- Turns the push of a toggle link into torque for two arm plates, one at each end.
- Datum: shaft axis and middle plane, z outward to both sides.
- Link: 24 mm wide, eye radius 21 mm, on a 25 mm pin 60 mm from the axis. It leans up to 22° toward the shaft.
- Thrust washers: inner faces at z = 22.5.
- Needle bearings: 50 mm bore, z = 25 to 45; seals for 50 mm, z = 45.5 to 49.5.
- Arm plates: 45 mm bore, z = 52 to 90.
- Drive rings: slot 28 mm wide, z = 90 to 105; no backlash allowed.
- Load: 41.7 kN at the pin, 1,250 Nm at each end.
- Grease must reach the link from either end, through a G3/8 thread.
- Housing wall: 46 mm below the axis, rising to 28 mm below it under the link's pin when the arm is locked.
- Yearly need: 300.

Needles run directly on this shaft and the drive rings grip it without play, so journals and flats must be hard while the core stays tough. That points to 16MnCr5, case-hardened there and ground.

From round bar, a crank reaching 84 mm off the axis would need stock about 170 mm thick. I start from a flame-cut cross of plate, then turn the ends and mill the web.

A slot 24.2 mm wide leaves two cheeks of 10.25 mm for the pin: 20.9 kN / (25 x 10.25) = 82 MPa. The flats are 28.04 mm apart, 0.04 mm tight in the rings. At 1,250 Nm their ends press with a little over 400 MPa.

Full-radius grooves let the grinding wheel run out. The smaller, 42.8 mm at its root, is the weakest round section and sees 81 MPa in torsion. A 10 mm bore from both ends and an 8 mm cross hole bring grease into the slot.

The part in FreeCAD (millimetres):

```python
"""Crank shaft."""

import math
import FreeCAD as App
import Part
from FreeCAD import Vector

G_3_8, G_3_8_PITCH = 16.662, 1.337  # ISO 228 G3/8
DRILL_POINT = 140
LEAD = 0.5  # lead-in chamfer of holes and small pieces
BIG_LEAD = 1

ORIGIN = Vector(0, 0, 0)
X, Y, Z = Vector(1, 0, 0), Vector(0, 1, 0), Vector(0, 0, 1)


def half_section(points):
    """The face on the XZ plane inside (diameter, z) points."""
    corners = [Vector(d / 2, 0, z) for d, z in points]
    return Part.Face(Part.makePolygon(corners + corners[:1]))


def relief_arc(root, z, width):
    """The full radius at the root of an outside groove, for hardened pieces."""
    centre = root / 2 + width / 2
    return Part.Arc(Vector(centre, 0, z), Vector(root / 2, 0, z + width / 2), Vector(centre, 0, z + width)).toShape()


def polar(radius, degrees):
    return radius * math.cos(math.radians(degrees)), radius * math.sin(math.radians(degrees))


def rounded_box(length, width, height, corner, along, radius):
    """A box with its four edges along one direction rounded."""
    box = Part.makeBox(length, width, height, corner)
    edges = [e for e in box.Edges if abs(e.tangentAt(e.FirstParameter).dot(along)) > 0.99]
    return box.makeFillet(radius, edges)


CRANK = 60
PIN_D = 25
CAVITY_Z = 24.5
BEARING_D = 50
ARM_OUT = 90  # the outer face of the side plates
WASHER_T = 2
END_FLOAT = 0.3
WEB_Z = CAVITY_Z - WASHER_T - END_FLOAT / 2
HUB_R, CRANK_EYE_R = 42, 24
JOURNAL_D = BEARING_D - 0.01  # h6
ARM_IN = 52  # the inner face of the side plates
SEAT_D, SEAT_FIT = 45, 0.03
RING_T = 15
SHAFT_END = ARM_OUT + RING_T
TANG, TANG_TIGHT, TANG_L, ROOT_R = 28, 0.04, RING_T + 1, 1  # hardened, ground and tight in the drive ring, so the arm has no backlash
RELIEF_W = 2
GREASE_THREAD_L, GREASE_DRILL = 13, 15.25
GREASE_WAY_D = 10
LINK_W = 24
SLOT_W = LINK_W + 0.2
CRANK_SLOT_X = -27
GREASE_OUTLET_D = 8
CRANK_SET_Z = 17.3
CRANK_SET_D = 5


def crank_outline(z):
    lean = 90 + math.degrees(math.asin((HUB_R - CRANK_EYE_R) / CRANK))
    (hx, hy), (ex, ey) = polar(HUB_R, lean), polar(CRANK_EYE_R, lean)
    hub_low, hub_high = Vector(hx, -hy, z), Vector(hx, hy, z)
    eye_low, eye_high = Vector(ex - CRANK, -ey, z), Vector(ex - CRANK, ey, z)
    return Part.Face(Part.Wire([
        Part.Arc(hub_low, Vector(HUB_R, 0, z), hub_high).toShape(),
        Part.LineSegment(hub_high, eye_high).toShape(),
        Part.Arc(eye_high, Vector(-CRANK - CRANK_EYE_R, 0, z), eye_low).toShape(),
        Part.LineSegment(eye_low, hub_low).toShape(),
    ]))


def shaft_section():
    """The half section of one shaft stub, with its reliefs."""
    journal, seat = JOURNAL_D / 2, (SEAT_D - SEAT_FIT) / 2
    journal_relief = relief_arc(BEARING_D - 2.2, WEB_Z, RELIEF_W)
    seat_relief = relief_arc(SEAT_D - 2.2, ARM_IN, RELIEF_W)
    journal_x = (BEARING_D - 2.2 + RELIEF_W) / 2
    seat_x = (SEAT_D - 2.2 + RELIEF_W) / 2
    foot = Part.makePolygon([Vector(0, 0, WEB_Z), Vector(journal_x, 0, WEB_Z)])
    middle = Part.makePolygon([
        Vector(journal_x, 0, WEB_Z + RELIEF_W),
        Vector(journal, 0, WEB_Z + RELIEF_W),
        Vector(journal, 0, ARM_IN - 1.5),
        Vector(journal - 0.6, 0, ARM_IN),
        Vector(seat_x, 0, ARM_IN),
    ])
    end = Part.makePolygon([
        Vector(seat_x, 0, ARM_IN + RELIEF_W),
        Vector(seat, 0, ARM_IN + RELIEF_W),
        Vector(seat, 0, SHAFT_END - BIG_LEAD),
        Vector(seat - BIG_LEAD, 0, SHAFT_END),
        Vector(0, 0, SHAFT_END),
        Vector(0, 0, WEB_Z),
    ])
    return Part.Face(Part.Wire([*foot.Edges, journal_relief, *middle.Edges, seat_relief, *end.Edges]))


def mouth_edges(part, radius, *heights):
    """The circles of that radius about Z or a parallel axis, at those heights."""
    return [e for e in part.Edges
            if isinstance(e.Curve, Part.Circle) and abs(e.Curve.Radius - radius) < 0.005
            and any(abs(e.Curve.Center.z - z) < 0.005 for z in heights)]


stub = shaft_section().revolve(ORIGIN, Z, 360)

# flats for the drive ring
flat_y = (TANG + TANG_TIGHT) / 2
flats = [rounded_box(2 * SEAT_D, SEAT_D, 2 * TANG_L, Vector(-SEAT_D, y, SHAFT_END - TANG_L), X, ROOT_R)
         for y in (flat_y, -flat_y - SEAT_D)]

# grease thread, from its mouth inward
drilled = GREASE_THREAD_L + math.ceil(2.5 * G_3_8_PITCH)
cone = GREASE_DRILL / 2 / math.tan(math.radians(DRILL_POINT / 2))
grease_thread = half_section([
    (0, SHAFT_END),
    (G_3_8 + 2 * BIG_LEAD, SHAFT_END),
    (G_3_8, SHAFT_END - BIG_LEAD),
    (G_3_8, SHAFT_END - GREASE_THREAD_L),
    (GREASE_DRILL, SHAFT_END - GREASE_THREAD_L),
    (GREASE_DRILL, SHAFT_END - drilled),
    (0, SHAFT_END - drilled - cone),
]).revolve(ORIGIN, Z, 360)

for tool in [*flats, grease_thread]:
    stub = stub.cut(tool)

web = crank_outline(-WEB_Z).extrude(Vector(0, 0, 2 * WEB_Z))
shaft = web.fuse([stub, stub.mirror(ORIGIN, Z)]).removeSplitter()
shaft = shaft.cut(Part.makeCylinder(GREASE_WAY_D / 2, 2 * SHAFT_END, Vector(0, 0, -SHAFT_END), Z))

# the fork for the link
fork = rounded_box(2 * CRANK, 2 * HUB_R, SLOT_W, Vector(CRANK_SLOT_X - 2 * CRANK, -HUB_R, -SLOT_W / 2), Y, ROOT_R)
shaft = shaft.cut(fork)

shaft = shaft.cut(Part.makeCylinder(PIN_D / 2, 2 * WEB_Z + 2, Vector(-CRANK, 0, -WEB_Z - 1), Z))
shaft = shaft.makeChamfer(LEAD, mouth_edges(shaft, PIN_D / 2, WEB_Z, -WEB_Z))

crank_set = Part.makeCylinder(CRANK_SET_D / 2, CRANK_EYE_R - PIN_D / 2 + 1,
                              Vector(-CRANK - CRANK_EYE_R, 0, CRANK_SET_Z), X)
grease_outlet = Part.makeCylinder(GREASE_OUTLET_D / 2, -CRANK_SLOT_X, Vector(CRANK_SLOT_X, 0, 0), X)
shaft = shaft.cut(crank_set).cut(grease_outlet)

result = shaft.removeSplitter()
Part.show(result)
```
